A press head is pulled down by a yoke below the deck. If the soft facing of its jaw is missing, something must catch the yoke before the metal faces meet. Two of these parts do that.

All heights are below the deck's underside. The deck is 15 mm thick and tapped M8 right through. The yoke, 30 mm thick, has an 11.5 mm hole in line with each thread. Its top rises to 100 mm, and its underside must be stopped at 140.6 mm, adjustable in steps finer than 0.2 mm and then locked. Nothing may hang lower than 165 mm.

The air pushes with 880 N, shared by the two. Setting is done once, with spanners, from below. Indoors. Quantity: 600 a year.

I hang a stud from the deck, run it through the yoke and let the underside land on two thin nuts locked together. An M10 x 1 thread moves the stop 0.17 mm for a sixth of a turn; the normal 1.5 mm pitch would move it 0.25 mm.

The upper part is a 13 mm hexagon, 95 mm long, which takes the spanner and ends 5 mm above the raised yoke. The fine thread runs 60 mm further, to 155 mm. The nuts fill 140.6 to 150.6 mm, which leaves 4.4 mm for lowering them. An M8 end, 13 mm long, stays inside the deck.

Each stud carries 440 N. At the M8 relief, 6.25 mm across, that is 14 MPa. Free-cutting hexagon bar is turned at both ends, the long one on a centre, and zinc plated.

CAD program (build123d, mm):

```python
"""Stop stud. Hangs from the deck, at z = 0; the yoke lands on nuts on its M10 x 1 thread."""

import math
from build123d import *

PITCH = {3: 0.5, 4: 0.7, 5: 0.8, 6: 1, 8: 1.25, 10: 1.5, 12: 1.75}
EDGE = 0.5
STOP_FLATS = 13
STOP_HEX_L = 95
STOP_ENDS = (8, PITCH[8], 13), (10, 1, 60)
RELIEF_DEPTH, RELIEF_WIDTH, HEX_BEVEL = 0.7, 2, 30  # the studs' thread reliefs in pitches, and the angle on their corners
CENTRE_D, CENTRE_DEPTH = 3, 2.6  # 60 degree centre hole in the long end
LOW = (Align.CENTER, Align.CENTER, Align.MIN)
UP, DOWN = Rot(0, 0, 0), Rot(180, 0, 0)


def at(x, y, z, facing=UP, turn=0):
    return Pos(x, y, z) * facing * Rot(0, 0, turn)


def hexagon(flats, z):
    with BuildSketch(Plane.XY.offset(z)) as outline:
        RegularPolygon(flats / 2, 6, major_radius=False)
    return outline.sketch


def half_section(*points):
    """An outline of (radius, z) to revolve about z."""
    with BuildSketch(Plane.XZ) as section:
        Polygon(*points, align=None)
    return section.sketch


def male_thread(d, pitch, length):
    """The half section of a threaded end that stands on a shoulder at z = 0, with its relief and lead-in."""
    r, deep, wide = d / 2, RELIEF_DEPTH * pitch, RELIEF_WIDTH * pitch
    return half_section((0, 0), (r - deep, 0), (r - deep, wide), (r, wide), (r, length - deep), (r - deep, length), (0, length))


flats = STOP_FLATS
neck = STOP_HEX_L
ends = STOP_ENDS

r = flats / 2
bevel = r * math.tan(math.radians(HEX_BEVEL))
with BuildPart() as stud:
    extrude(hexagon(flats, -neck), neck)
    revolve(half_section((0, 0), (0, -neck), (r - EDGE, -neck), (flats - EDGE, bevel - neck), (flats - EDGE, -bevel), (r - EDGE, 0)), mode=Mode.INTERSECT)
    revolve(male_thread(*ends[0]))
    revolve(at(0, 0, -neck, DOWN) * male_thread(*ends[1]))
    with Locations((0, 0, -neck - ends[1][2])):
        Cone(CENTRE_D / 2, 0, CENTRE_DEPTH, align=LOW, mode=Mode.SUBTRACT)

result = stud.part
```
